A servo is screwed between the two cheeks of a bent sheet fork in a robot's elbow. Bent forks scatter, so they are made a little wide, and the gap at each cheek has to be filled before the screws are tightened.

- Gap: 0.3 mm a side as designed; in practice 0.1 to 0.5.
- Servo side face: four M2.5 threads, measured from the elbow's axis, at 6 mm to each side and 8 and 30 mm up.
- Fork cheek: 22 mm wide, centred on the same line, starting 3 mm above the axis.
- The joint carries up to 4 N m and reverses often, so the filler must not creep or work loose.
- Nothing may stick out past the cheek: a cover fits closely round it.
- Two for each elbow, 1,200 a year.

The filler sits under four small screws that must keep their tension, so plastic or paper is out; they would creep. I use 304 stainless, 0.3 mm thick, which needs no coating that could wear and change the thickness. The same outline can be cut from 0.1 to 0.5 mm sheet and picked to suit each fork.

One plate takes all four screws, so it can't turn, and it is easier to hold in the gap than four loose washers. It measures 20 × 30 mm with 2 mm corners. That is 1 mm inside the cheek on each side, and it starts 4 mm above the axis, 1 mm inside the cheek's end.

The holes are 2.9 mm for M2.5, with about 2.5 mm of metal outside them. It is laser cut and then tumbled, because a burr would hold the faces apart.

The part in FreeCAD (millimetres):

```python
"""Case shim."""

import FreeCAD as App
import Part
from FreeCAD import Vector

CLEAR = {2.5: 2.9, 3: 3.4, 4: 4.5, 5: 5.5, 6: 6.6}


def both(*points):
    """Each point and its mirror image across the middle plane."""
    return [(side * x, *rest) for x, *rest in points for side in (1, -1)]


SERVO_SIDE = both((6, 8), (6, 30))
SHIM = 0.3
CASE_SHIM = (20, 30)


def drills(points, d, span=(-300, 300)):
    """Holes square to a plane."""
    return [Part.makeCylinder(d / 2, span[1] - span[0], Vector(x, y, span[0])) for x, y in points]


def rounded(size, radius, height, x=0, y=0):
    box = Part.makeBox(size[0], size[1], height, Vector(x - size[0] / 2, y - size[1] / 2, 0))
    corners = [e for e in box.Edges if e.BoundBox.ZLength > height / 2]
    return box.makeFillet(radius, corners)


part = rounded(CASE_SHIM, 2, SHIM, y=(SERVO_SIDE[0][1] + SERVO_SIDE[-1][1]) / 2)
part = part.cut(drills(SERVO_SIDE, CLEAR[2.5]))

result = part
Part.show(result)
```
